- Job: closes a cabinet's front frame above the drawers and carries the front edge of a stone top.
- Ends: two legs, 50 mm deep, with inner faces 1,116 mm apart. Each has two 8 mm bores, 22 mm deep, 20 mm apart front to back, centred 25 mm behind the leg's front and 15 mm below its top.
- Below: two stiles, centred 241.5 mm each side of the middle, 15 mm wide and 46 mm deep. Each has two 6 mm bores in its end, 22 mm deep and 20 mm apart.
- Behind: two partitions butt against it 48 mm behind the legs' fronts.
- Above: a 28 mm wide batten is glued along it, its underside level with the legs' tops.
- Room: the drawer fronts' upper edges lie 32 mm below the legs' tops.
- Load: 1,000 N down, midway between the stiles.
- Steam and splashes; 600 a year.

The rail may sag only a little before it touches the fronts below. I make it 30 mm high, which leaves a 2 mm gap, and 46 mm deep, flush with the stiles and touching the partitions.

The clear span between the stiles is 468 mm, so 1,000 N gives 1,000 × 0.468 / 4 = 117 Nm. On a 46 × 30 mm section that is 17 MPa, well within maple's strength. Taken as a simple beam it sags about 1.7 mm, without any help from the batten above. That only just stays inside the gap; once damp has swollen the front below, the batten must share the load.

It is sawn from maple stock, with 1 mm eased edges, and painted. Its ends are square and have two 8 mm holes, 22 mm deep, for 40 mm dowels. The underside has two 6 mm holes for each stile. All are bored in a jig, so no end needs shaping.

CAD program (CadQuery, mm):

```python
"""Top rail, drawn upside down: +Z is its underside, which takes the stiles. The origin is the rail's middle."""

import cadquery as cq

CASE_W = 1216
LEG = 50
REVEAL, EASE = 2, 1
FRAME_H = 30
STILE = 15
MID_BAY = 468
DOWEL = 8
PEG = 6
DOWEL_HOLE = 22
FRAME_PITCH = 20
SPAN_X = CASE_W - 2 * LEG
FRAME_D = LEG - 2 * REVEAL
STILE_X = (MID_BAY + STILE) / 2


def bar(length, wide, high, ease=EASE):
    """Planed stock along x, with eased edges."""
    return cq.Workplane("XY").box(length, wide, high).edges("|X").fillet(ease)


def rail(length, wide, high, pitch, dowel=DOWEL, depth=DOWEL_HOLE):
    """A bar with two dowel holes in each end."""
    part = bar(length, wide, high)
    for end in ("<X", ">X"):
        part = part.faces(end).workplane(origin=(0, 0, 0)).rarray(pitch, 1, 2, 1).hole(dowel, depth)
    return part


result = (
    rail(SPAN_X, FRAME_D, FRAME_H, FRAME_PITCH)
    .faces(">Z")
    .workplane(origin=(0, 0, 0))
    .rarray(2 * STILE_X, FRAME_PITCH, 2, 2)
    .hole(PEG, DOWEL_HOLE)
)
```
